- Cross wall of a slag tray under a cutting table. Each tray has three: one at each end, and one in the middle that stiffens the floor.
- The tray is a folded channel of 1.5 mm sheet, 1,487 mm wide inside, with 1.5 mm inside bends. Its sides rise 58.5 mm above the floor.
- The wall is welded into the channel.
- Some walls carry, or are caught by, 3 mm hooks at 500 mm each side of the middle. These need plain metal for 40 mm down from the top edge.
- Two hands draw out two coupled trays by the end wall: about 150 N when they are empty, more with slag.
- Hot dross and metal dust lie on the floor.
- Needed: 1,440 a year.

One flat blank can serve all three places, so it is laser-cut from 1.5 mm DC01, the tray's own thickness, which suits the weld. It fills the channel: 1,487 × 58.5 mm, with the lower corners rounded to 1.5 mm to sit in the bends.

Two slots of 110 × 24 mm, 300 mm each side of the middle, take a gloved hand each. They end 355 mm out and so leave the metal at 500 mm whole for the hooks. Their lower edge is 26 mm above the floor, which is how deep slag may lie before it falls through.

The price is the strip above each slot, only 8.5 mm high. At 75 N a hand it would by itself see about 75 × 86/12/3.2 = 170 MPa, which is close to yield for this sheet. Slag that weighs as much as the trays doubles the pull, and so the stress, to 340 MPa. DC01 yields at 280 MPa at most, so the strip alone is too weak for trays with that much slag and would bend.

So each wall that hands pull has an 8 mm round steel bar, 130 mm long, welded along the inside of the strip over each slot. At 150 N a hand the bar sees about 150 × 110/8/50 = 41 MPa. It ends 365 mm out, clear of the hooks, and the blank stays the same. The model shows a wall with its bars; walls that nobody pulls stay bare. A pull with full trays has still to be tried.

The model, in FreeCAD:

```python
"""Slag tray end."""

import FreeCAD as App
import Part
from FreeCAD import Vector

SLAG_W = 1490
SLAG_H = 60
SLAG_T = 1.5
BAR_D, BAR_L = 8, 130


def slot(x, y, length, width, z, height):
    """A round-ended slot along x, centred on x, y and rising from z."""
    r = width / 2
    c = length / 2 - r
    a, b = Vector(x - c, y - r, z), Vector(x + c, y - r, z)
    d, e = Vector(x + c, y + r, z), Vector(x - c, y + r, z)
    wire = Part.Wire([
        Part.LineSegment(a, b).toShape(),
        Part.Arc(b, Vector(x + c + r, y, z), d).toShape(),
        Part.LineSegment(d, e).toShape(),
        Part.Arc(e, Vector(x - c - r, y, z), a).toShape(),
    ])
    return Part.Face(wire).extrude(Vector(0, 0, height))


x, h = SLAG_W / 2 - SLAG_T, SLAG_H - SLAG_T
end = Part.makeBox(2 * x, h, SLAG_T, Vector(-x, 0, -SLAG_T / 2))
corners = [e for e in end.Edges
           if abs(e.CenterOfMass.y) < 0.01 and abs(e.CenterOfMass.z) < 0.01]
end = end.makeFillet(SLAG_T, corners)

for slot_x in (-300, 300):
    end = end.cut(slot(slot_x, 38, 110, 24, -SLAG_T, 2 * SLAG_T))  # hand holds

bar_y, bar_z = (50 + h) / 2, (SLAG_T + BAR_D) / 2 - 0.2  # middle of the strip; sunk 0.2 to stand for the weld
bars = [Part.makeCylinder(BAR_D / 2, BAR_L, Vector(bar_x - BAR_L / 2, bar_y, bar_z), Vector(1, 0, 0))
        for bar_x in (-300, 300)]  # stiffening bars; +z is the inside of the tray

result = end.multiFuse(bars).removeSplitter()
Part.show(result)
```
